Each arm of a spraying drone folds by hand through 85° about this pin. The pin crosses a fork 45 mm wide overall, with 6 mm holes in two cheeks and a 22.1 mm gap between them; in the gap sits the arm's lug with two plain polymer bushes of 6 mm bore, each 8 mm long and ending at the cheeks. In flight the lug pulls on the pin with 1.0 kN across its axis. The fork must not be squeezed, or the arm will bind. Beyond the far cheek there is room for a 1 mm washer and an M5 lock nut. It lives in fertiliser mist, and the shop needs 800 a year.

Bending decides the diameter. Each cheek takes 0.5 kN. Taken at the cheek's middle, 9.8 mm from the middle of the bush, that is 4.9 N m, or about 235 MPa at 5.96 mm. Annealed 303 is sure of only about 190 MPa, so a pin of that steel could bend in flight. This one is 17-4 PH aged to H1025, which yields at 1000 MPa: a factor of four at the same diameter. The hinge still needs a load test.

303 stainless cuts freely, but the sulphur that makes it do so also lets it pit in fertiliser mist. 17-4 PH cuts more slowly, resists the mist better and likewise needs no coating that would wear off in the bushes. The shank has 0.04 mm of running play.

The shank is 45.2 mm long and ends in a shoulder. The washer and nut tighten against that shoulder, which leaves the fork 0.2 mm of play however hard the nut is pulled. Its face is 5.56 mm across and an M5 washer's hole 5.3 mm, so those two would meet on a ring 0.13 mm wide. A nut pulled to 2 kN would load that ring with 900 MPa, more than a stainless washer bears; the washer would give and squeeze the fork. So the thread is M4, with a relief 2.9 mm across, and takes an M4 washer and lock nut, which fit easily in the room for M5. The washer's 4.3 mm hole leaves a ring 0.63 mm wide, which takes the same pull at 205 MPa. Behind the shoulder a 1.5 mm relief lets the thread run out. The head is 10 mm across and 3 mm high, with a 1.5 mm slot to hold it while the nut is turned.

The part in CadQuery (millimetres):

```python
"""Hinge pin, 17-4 PH aged to H1025. z = 0 under the head; M4 behind a shoulder that leaves the fork 0.2 of play."""

import cadquery as cq

LEAD_IN = 0.5
RUNNING = 0.04
BLOCK_W = 45
PIVOT_D = 6

shank, shoulder = (PIVOT_D - RUNNING) / 2, -BLOCK_W - 0.2

# Corners as (radius, height).
half_section = [
    (0, shoulder - 9), (1.5, shoulder - 9), (2, shoulder - 8.5), (2, shoulder - 1.5),
    (1.45, shoulder - 1.5), (1.45, shoulder), (shank - 0.2, shoulder), (shank, shoulder + 0.2),
    (shank, 0), (5, 0), (5, 3 - LEAD_IN), (5 - LEAD_IN, 3), (0, 3),
]

pin = (
    cq.Workplane("XZ")
    .polyline(half_section)
    .close()
    .revolve(360, (0, 0, 0), (0, 1, 0))
    .cut(cq.Workplane("XY", origin=(0, 0, 3 - 1.5)).box(12, 1.5, 1.5, centered=(True, True, False)))
)

result = pin
```
